Closes the memory card's slot under a small floor robot. The owner opens it with a fingernail, without tools, and must not lose it.

- Datum: middle of the slot, on the recess's floor; up into the robot is positive, in mm.
- Recess in the belly cover: 15.2 × 9.8. The curved skin round it lies 0.2 to 1.4 below the datum.
- Slot: 11.3 × 1.3, to be covered.
- Holes of 1.6 through a 0.9 wall at (−5.7, −3.1), (5.7, −3.1) and (−5.7, 3.3).
- A nail scoop in the wall, 7 wide, at the middle of the −y edge.
- Free height above the third hole, from the datum: 19.6.
- The room's floor lies 6.4 below the datum; rug edges of 5 pass under.
- Crumbs and hair, dry rooms, opened a few times a year.
- Quantity: 100,000 a year.

Opening by nail and staying attached both call for something soft, so flap, snaps and tether are one TPE moulding.

The flap is 15 × 9.6 mm, 0.1 mm smaller than the recess on each side. At 0.8 mm thick it ends 5.6 mm above the room's floor, clear of a 5 mm rug edge.

Two short pegs stand on either side of the nail scoop, so the nail lifts the edge that they hold. Each has a 1.8 mm barb that squeezes through the 1.6 mm hole and springs out behind the 0.9 mm wall. Tapered tips find the holes.

The third peg is 7 mm long up to its barb. When the short ones let go, the flap drops about 6 mm and swings aside on it, still attached. With its tip it needs 8.1 mm of height, and there are 19.6.

The nail pulls on both short pegs at once, so the two together must hold less than the long one. Their 1.8 mm barbs are squeezed by 0.2 mm each in the 1.6 mm holes, 0.4 mm in all; the long peg's 2.2 mm barb is squeezed by 0.6 mm. With 2.2 mm on all three, a tug that frees the short pegs would pull the flap right off, and it could be lost. With 1.9 mm the two would still add up to the long one's 0.6 mm. Closed, the short pegs carry only the flap, under 0.2 g.

The long peg can't be pushed in by the flap. With 5 MPa for the TPE, 1.5 mm thick and 7 mm long, it buckles at about 0.5 N, less than its barb needs. At assembly, tweezers grip it 1 to 2 mm under the barb and push that through first.

The mould parts in the middle of the flap. The barbs are undercuts, but TPE is soft enough to strip out of the core without slides.

The model, in FreeCAD:

```python
"""Card cover. A soft flap. Two pegs snap behind the belly's wall; it hangs on the third, long one when a nail has lifted it."""

import FreeCAD as App
import Part
from FreeCAD import Vector

ISLAND_Z = 7.3
CARD_LID = (15, 9.6, 0.8)
CARD_LID_Z = 6.4
LID_PEGS, LID_TETHER, PEG_D, TETHER_L = ((5.7, -3.1), (-5.7, -3.1)), (-5.7, 3.3), 1.5, 7
PEG_BARB_D, TETHER_BARB_D = 1.8, 2.2  # the two short pegs together let go before the long one


def turned(profile):
    """A solid of revolution about z through the corners (radius, z)."""
    points = [Vector(r, 0, z) for r, z in profile]
    face = Part.Face(Part.makePolygon(points + points[:1]))
    return face.revolve(Vector(0, 0, 0), Vector(0, 0, 1), 360)


cover = Part.makeBox(*CARD_LID, Vector(-CARD_LID[0] / 2, -CARD_LID[1] / 2, -CARD_LID[2]))
cover = cover.makeFillet(0.6, [e for e in cover.Edges if e.BoundBox.ZLength > CARD_LID[2] / 2])

pegs = []
for spots, length, barb_d in ((LID_PEGS, ISLAND_Z - CARD_LID_Z, PEG_BARB_D), ([LID_TETHER], TETHER_L, TETHER_BARB_D)):
    peg = turned([(0, 0), (PEG_D / 2, 0), (PEG_D / 2, length), (barb_d / 2, length + 0.1), (barb_d / 2, length + 0.3), (PEG_D / 2 - 0.2, length + 1.1), (0, length + 1.1)])
    for x, y in spots:
        pegs.append(peg.translated(Vector(x, y, 0)))

result = cover.multiFuse(pegs).removeSplitter()
Part.show(result)
```
